Silt and water, 70 m³/h, flow through a welded duct from a dredging head's auger cover back to the pump above, and this part closes the duct below and behind. Taking the auger's axis as datum, with "up" along the pump's shaft, the cover is a cylinder of 104 mm radius; the pump's 80 mm inlet opens downward 190 mm behind the axis, in a plate whose underside lies 50 mm up. The duct's side walls stand 256 mm apart as far as 120 mm behind the axis, and from there each closes in by 30 degrees to clear the tracks. Fifty a year.

Floor and back wall can be one sheet, which saves a weld in the corner where grit turns upward. It is 4 mm S235, cut on the laser and bent once, by 70 degrees.

The floor leaves the auger cover low down, at the cover's lower rear, and rises for 181 mm to the bend. Under the inlet's middle it still lies 86 mm below the plate, more than the inlet's own 80 mm bore. The section there is 175 × 86 mm, so 70 m³/h moves at 1.3 m/s. The back leg stands 46 mm behind the inlet's axis, 6 mm clear of its edge, which leaves little dead space for silt to settle in.

The blank is 256 mm wide in front and narrows with the side walls to 117 mm at the back, so that it meets them along its outer face for welding.

CAD program (CadQuery, mm):

```python
"""Duct floor. Drawn upside down, not from the auger's axis: the origin is the middle of its front edge, on the inner face, where it leaves
the auger cover. X runs along the floor to the bend, Z points out of the duct, and the back leg hangs toward -Z."""

import math
import cadquery as cq

HULL_BEND_R = 5
HEAD_LEAN = 15
SHROUD_R = 100
SHROUD_T = 4
DUCT_FROM = 246
DUCT_T, DUCT_HALF, DUCT_BACK, DUCT_KNEE = 4, 128, -240, -20
DUCT_SHOULDER = -120
DUCT_TAPER = 30
SEAT_Z = 50


def polar(r, degrees):
    return r * math.cos(math.radians(degrees)), r * math.sin(math.radians(degrees))


DUCT_SECTION = [polar(SHROUD_R + SHROUD_T, DUCT_FROM - HEAD_LEAN), (DUCT_BACK + DUCT_T, DUCT_KNEE), (DUCT_BACK + DUCT_T, SEAT_Z)]


def duct_half(x):
    return DUCT_HALF - max(DUCT_SHOULDER - x, 0) * math.tan(math.radians(DUCT_TAPER))


low, knee, top = DUCT_SECTION
slope = math.atan2(knee[1] - low[1], low[0] - knee[0])
angle = math.pi / 2 - slope
setback = HULL_BEND_R * math.tan(angle / 2)
tangent = math.dist(low, knee) - setback  # where the bend begins
back_length = math.dist(knee, top) - setback

# Its outer face meets the cheeks.
behind = DUCT_T * math.sin(slope)
shoulder = (low[0] - DUCT_SHOULDER - behind) / math.cos(slope)
bend_half = duct_half(low[0] - tangent * math.cos(slope) - behind)
back_half = duct_half(DUCT_BACK)


def on_bend(r, turn, along=0):
    """A point at radius r of the bend, and then so far along the leg that leaves it."""
    return (
        tangent + r * math.sin(turn) + along * math.cos(turn),
        -HULL_BEND_R + r * math.cos(turn) - along * math.sin(turn),
    )


floor = (
    cq.Workplane("XY")
    .polyline([
        (0, -DUCT_HALF),
        (shoulder, -DUCT_HALF),
        (tangent, -bend_half),
        (tangent, bend_half),
        (shoulder, DUCT_HALF),
        (0, DUCT_HALF),
    ])
    .close()
    .extrude(DUCT_T)
)

# the bend and the back leg, of one width
inner, outer = HULL_BEND_R, HULL_BEND_R + DUCT_T
back = (
    cq.Workplane("XZ")
    .moveTo(tangent, 0)
    .lineTo(tangent, DUCT_T)
    .threePointArc(on_bend(outer, angle / 2), on_bend(outer, angle))
    .lineTo(*on_bend(outer, angle, back_length))
    .lineTo(*on_bend(inner, angle, back_length))
    .lineTo(*on_bend(inner, angle))
    .threePointArc(on_bend(inner, angle / 2), (tangent, 0))
    .close()
    .extrude(back_half, both=True)
)

result = floor.union(back)
```
